Dust must not get into a robot's pedestal from below, where it stands on a flat bench. The underside has a round recess, Ø176 and 5.5 mm deep, with four M4 threads on a 160 mm circle. Inside the recess is the opening: Ø146, with a bay on one side for the motor, 65 mm wide with 8 mm corner radii, reaching 81.5 mm from the centre. We need 800 closures a year that come off for service and never touch the bench.

Nothing loads this piece, so a laser-cut disc of 2 mm steel, painted, on a foam gasket is enough.

Its diameter is 174 mm, which leaves 1 mm all round in the recess. The motor bay decides that size: its corners reach 85.5 mm from the centre, and the disc reaches 87. The lap there is only 1.5 mm and is the place to watch when the seal is tested.

Height is the other limit. The gasket squeezes to 0.7 mm, so the disc's outer face lies 2.8 mm above the bench. Button heads are 2.2 mm high and stay 0.6 mm clear of it; cap heads, 4 mm high, would lift the robot. The four holes are Ø4.5 on the 160 mm circle.

The model, in build123d:

```python
"""Bottom plate."""

import math
from typing import NamedTuple
from build123d import *

PACKING = 0.7
PITCH = {3: 0.5, 4: 0.7, 5: 0.8, 6: 1.0, 8: 1.25, 10: 1.5}
CLEAR = {3: 3.4, 4: 4.5, 5: 5.5, 6: 6.6, 8: 9}
CAP = "ISO4762"
BUTTON = "ISO7380"
CUT = Mode.SUBTRACT
X = Vector(1, 0, 0)
Z = Vector(0, 0, 1)


def frame(origin, z, x=X):
    return Location(Plane(origin, x_dir=x, z_dir=z))


def level(z):
    return Pos(0, 0, z)


def under(z):
    """A face at height z that looks down."""
    return frame((0, 0, z), -Z)


def polar(r, angle, centre=(0, 0)):
    return (centre[0] + r * math.cos(math.radians(angle)), centre[1] + r * math.sin(math.radians(angle)))


def ring(d, count, start=0):
    return tuple(polar(d / 2, start + 360 * k / count) for k in range(count))


class Bolts(NamedTuple):
    """A set of screws. The threads start at face, whose z points to the heads; these bear grip above it."""

    face: Location
    spots: tuple
    d: int
    grip: float
    length: float
    head: str = CAP

    @property
    def thread(self):
        return math.ceil(self.length - self.grip + 1.5 * PITCH[self.d])

    @property
    def drilled(self):
        return self.thread + 3 * PITCH[self.d]

    def at(self, place):
        return self._replace(face=place * self.face)

    def places(self, z=0):
        return [self.face * Pos(x, y, z) for x, y in self.spots]


BOTTOM_PLATE_D = 174
BOTTOM_RECESS = 5.5
SHEET = 2
BOTTOM_BOLTS = Bolts(under(BOTTOM_RECESS), ring(160, 4, 45), 4, SHEET + PACKING, 10, BUTTON)


def rods(places, d, z0, z1, mode=Mode.ADD):
    add([p * Solid.make_cylinder(d / 2, z1 - z0, Plane.XY.offset(z0)) for p in places], mode=mode)


def pad(sketch, z0, z1, place=Pos(), mode=Mode.ADD):
    """Extrudes a sketch from z0 to z1 of place."""
    add([place * level(z0) * Solid.extrude(face, Z * (z1 - z0)) for face in sketch.faces()], mode=mode)


def spots(points, place=Pos()):
    return [place * Pos(x, y) for x, y in points]


def plate(shape, thickness, *holes):
    """A flat piece; holes are (diameter, spots) or a sketch."""
    with BuildPart() as part:
        pad(shape, 0, thickness)
        for hole in holes:
            if isinstance(hole, tuple):
                rods(spots(hole[1]), hole[0], 0, thickness, CUT)
            else:
                pad(hole, 0, thickness, mode=CUT)
    return part.part


def disc(d):
    return Face(Wire.make_circle(d / 2))


result = plate(disc(BOTTOM_PLATE_D), SHEET, (CLEAR[4], BOTTOM_BOLTS.spots))
```
